A bellows coupling for ultra-high vacuum has one end whose bolt ring turns freely. We need the ring inside it, which carries the seal. Datum: the plane where the closed flange faces meet.

The bolt ring surrounds this part with a 120.7 mm counterbore, its floor 14.3 mm behind the datum. Through that floor runs a 110.5 mm bore with 0.6 mm rounded edges. The floor pushes this part forward with up to 200 kN. When unbolted, the bolt ring can be slid back; it then hangs 0.75 mm low and must find its seat again by hand.

The sealing edge is CF100: on 115.3 mm, 0.65 mm behind the datum, outer slope falling at 20°. From behind comes a stainless bellows cuff, 89.3 mm outside and 0.14 mm thick, to be joined leak-tight without trapping gas. The first fold starts to curve outward 14.4 mm behind the datum. Service is 1e-10 mbar with bakes at 250 °C; 300 a year.

Since the bolt ring must turn and slide freely, the outside is 120.5 mm, 0.2 mm under the counterbore. A 20° cone takes 1 mm off the radius at the back edge. With the 0.1 mm of play, that catches a ring hanging 0.75 mm low and lifts it onto its seat.

The flat back, 14.3 mm behind the datum, still bears between diameters 111.7 and 118.5. At 200 kN that is 163 MPa, just under the 170 MPa yield of cold 304L and above it in a bake, so the cone should not grow and the seat needs a hot test.

304L also suits the weld. The cuff slides into an 89.4 mm bore. A milled relief groove leaves a lip 0.4 mm wide and 1 mm high that melts together with the foil from the vacuum side, leaving the gap behind open to air.

The ring is turned from both sides. No recess wall stands beside the sealing slope, so a turning tool reaches it, and the edge is cut last.

CAD program (CadQuery, mm):

```python
"""Inner ring."""

from math import radians, tan
import cadquery as cq

RECESS_D = 120.7  # middle of the standard's 120.6 +0.2/0
KNIFE_D = 115.3
KNIFE_DEPTH = 0.65
KNIFE_SLOPE = 20  # air side, from the face
KNIFE_FLANK = 30  # vacuum side, from the axis
FLOOR_DEPTH = 1.2
FLOOR_D = KNIFE_D - 2 * (FLOOR_DEPTH - KNIFE_DEPTH) * tan(radians(KNIFE_FLANK))
RIM_CHAMFER = 0.6
SEAT_DEPTH = 14.3  # ISO 3669
INNER_D = RECESS_D - 0.2  # loose fit in the bolt ring
LEAD_W, LEAD_ANGLE = 1, 20  # cone at the back edge that lifts the bolt ring onto its seat
LEAD_L = LEAD_W / tan(radians(LEAD_ANGLE))
BORE = 89
STRIP = 0.15  # one ply
CUFF_D = BORE + 2 * STRIP
SOCKET_D = CUFF_D + 0.1  # slip fit
LIP_W, LIP_R = 0.4, 0.2
LIP_D = SOCKET_D + 2 * LIP_W
LIP_DEPTH = 1.5  # the bead stays under the floor
RELIEF_W = 2.5
RELIEF_D = LIP_D + 2 * RELIEF_W
RELIEF_DEPTH = 2.5


def slope_depth(diameter):
    """Depth of the knife edge's slope under the flange face."""
    return KNIFE_DEPTH + (diameter - KNIFE_D) / 2 * tan(radians(KNIFE_SLOPE))


def seal_hub(diameter, thickness):
    """The middle of a flange whose face is z = 0: knife edge, relief groove, weld lip and the cuff's socket."""
    return (
        cq.Workplane("XZ")
        .polyline([
            (SOCKET_D / 2, -thickness + RIM_CHAMFER), (SOCKET_D / 2 + RIM_CHAMFER, -thickness),
            (diameter / 2, -thickness), (diameter / 2, -slope_depth(diameter)),
            (KNIFE_D / 2, -KNIFE_DEPTH), (FLOOR_D / 2, -FLOOR_DEPTH), (RELIEF_D / 2, -FLOOR_DEPTH),
            (RELIEF_D / 2, -RELIEF_DEPTH), (LIP_D / 2, -RELIEF_DEPTH), (LIP_D / 2, -LIP_DEPTH),
            (SOCKET_D / 2, -LIP_DEPTH),
        ])
        .close()
        .revolve(360, (0, 0, 0), (0, 1, 0))
        .edges(cq.selectors.RadiusNthSelector(0))
        .edges(">Z")
        .fillet(LIP_R)
    )


# Carries the knife edge inside the bolt ring
lead = (
    cq.Workplane("XZ")
    .polyline([
        (INNER_D / 2 - LEAD_W, -SEAT_DEPTH), (INNER_D / 2, -SEAT_DEPTH),
        (INNER_D / 2, -SEAT_DEPTH + LEAD_L),
    ])
    .close()
    .revolve(360, (0, 0, 0), (0, 1, 0))
)
result = seal_hub(INNER_D, SEAT_DEPTH).cut(lead)
```
